Under the front of a spraying drone hang two pumps, a flow meter and a radar. This part carries all four, so that they can be built up on the bench and fitted together.

Datum: aircraft centre at ground; x forward, y to the right, z up, mm.
- Frame underside at z=518, M4 threads at (280,±27) and (280,±105).
- Pumps, 0.61 kg each, behind: upright feet at x=259, M4 at ±(18,-22) in y and z about (±72,420). Their outlets, 13 mm across, point forward at (±72,360) and end at x=269.
- Flow meter, 0.17 kg, in front, back to back with the pumps: M4 at y=0, z=405 and 445.
- Radar, 0.44 kg, 104 mm across, hanging from z=345: M4 at (296,0) and (340,0). It needs a free view all round.
- The meter's cable passes from front to back near (24,482) in y and z, the radar's near (44,357).
- Landings at 3 g; leaks and washing.
- 20,000 a year.

Everything mounts on three flat faces: level at the top, upright in the middle, level at the bottom. One sheet with two bends gives all three. I blank and pierce 3 mm 5052-H32, which bends well, and fold it on the brake with 4 mm inside radii.

Both flanges point forward. The top one reaches the frame's screws, and the bottom one is the radar's shelf. The web between them is 232 mm wide, to hold the pumps side by side. Below their feet it narrows along two slopes to a 44 mm shelf. The pumps' outlets and the radar's cable pass under the slopes, the outlets with almost 9 mm to spare, and it saves metal.

At 3 g the radar weighs 13 N. With its centre about 58 mm from the web, that is 0.75 N·m on the 44 x 3 mm shelf, or 11 MPa.

Four 36 mm holes pierce the web above the pumps; the meter's cable passes through one of them. The screw holes are 4.5 mm, the usual clearance for M4. Each unit's holes lie in one flat face, so the tolerance of the bends doesn't come between them.

The part in CadQuery (millimetres):

```python
"""Pump bracket. A channel under the front frame: pumps behind its web, flow meter before it, radar under its shelf.
Here x points aft, so the brief's x turns negative; y and z are the brief's."""

from math import atan2, cos, sin, tan
import cadquery as cq

FRAME_Z = 518
BRACKET_SCREWS = [(280, -105), (280, -27), (280, 27), (280, 105)]
BRACKET_X, BRACKET_Z, BRACKET_T = -262, 345, 3
PUMP_Y, PUMP_Z, PUMP_SCREWS = 72, 420, [(-18, 22), (18, -22)]
METER_Z, METER_SCREWS = 425, [(0, -20), (0, 20)]
RADAR_X, RADAR_SCREWS = -318, [(-22, 0), (22, 0)]

BRACKET_R, BRACKET_HALF, BRACKET_LIP, SHELF_HALF, SHELF_END = 4, 116, -292, 22, RADAR_X - 34
BRACKET_HOLES = [*((side * PUMP_Y + y, PUMP_Z + z, 4.5) for side in (-1, 1) for y, z in PUMP_SCREWS), *((y, METER_Z + z, 4.5) for y, z in METER_SCREWS),
                 *((y, 482, 36) for y in (-80, -27, 27, 80))]

t, r, back = BRACKET_T, BRACKET_R, BRACKET_X + BRACKET_T
part = (
    cq.Workplane("XZ", origin=(0, BRACKET_HALF, 0))
    .moveTo(BRACKET_LIP, FRAME_Z)
    .lineTo(back - r - t, FRAME_Z)
    .tangentArcPoint((back, FRAME_Z - r - t), relative=False)
    .lineTo(back, BRACKET_Z + r + t)
    .tangentArcPoint((back - r - t, BRACKET_Z), relative=False)
    .lineTo(SHELF_END, BRACKET_Z)
    .lineTo(SHELF_END, BRACKET_Z + t)
    .lineTo(BRACKET_X - r, BRACKET_Z + t)
    .tangentArcPoint((BRACKET_X, BRACKET_Z + t + r), relative=False)
    .lineTo(BRACKET_X, FRAME_Z - t - r)
    .tangentArcPoint((BRACKET_X - r, FRAME_Z - t), relative=False)
    .lineTo(BRACKET_LIP, FRAME_Z - t)
    .close()
    .extrude(2 * BRACKET_HALF)
)

turn = atan2(BRACKET_HALF - SHELF_HALF, 388 - 362)
run = 5 * tan(turn / 2)
corner = (
    cq.Workplane("YZ")
    .moveTo(SHELF_HALF, 300)
    .lineTo(SHELF_HALF, 362 - run)
    .tangentArcPoint((SHELF_HALF + run * sin(turn), 362 + run * cos(turn)), relative=False)
    .lineTo(BRACKET_HALF, 388)
    .lineTo(BRACKET_HALF, 300)
    .close()
    .extrude(-400)
)
part = part.cut(corner).cut(corner.mirror("XZ"))

for y, z, d in BRACKET_HOLES:
    part = part.cut(cq.Workplane("YZ", origin=(BRACKET_X, y, z)).circle(d / 2).extrude(t))

frame_holes = (
    cq.Workplane("XY", origin=(0, 0, FRAME_Z))
    .pushPoints([(-x, y) for x, y in BRACKET_SCREWS])
    .circle(4.5 / 2)
    .extrude(-t)
)
radar_holes = (
    cq.Workplane("XY", origin=(RADAR_X, 0, BRACKET_Z))
    .pushPoints(RADAR_SCREWS)
    .circle(4.5 / 2)
    .extrude(t)
)

result = part.cut(frame_holes).cut(radar_holes)
```
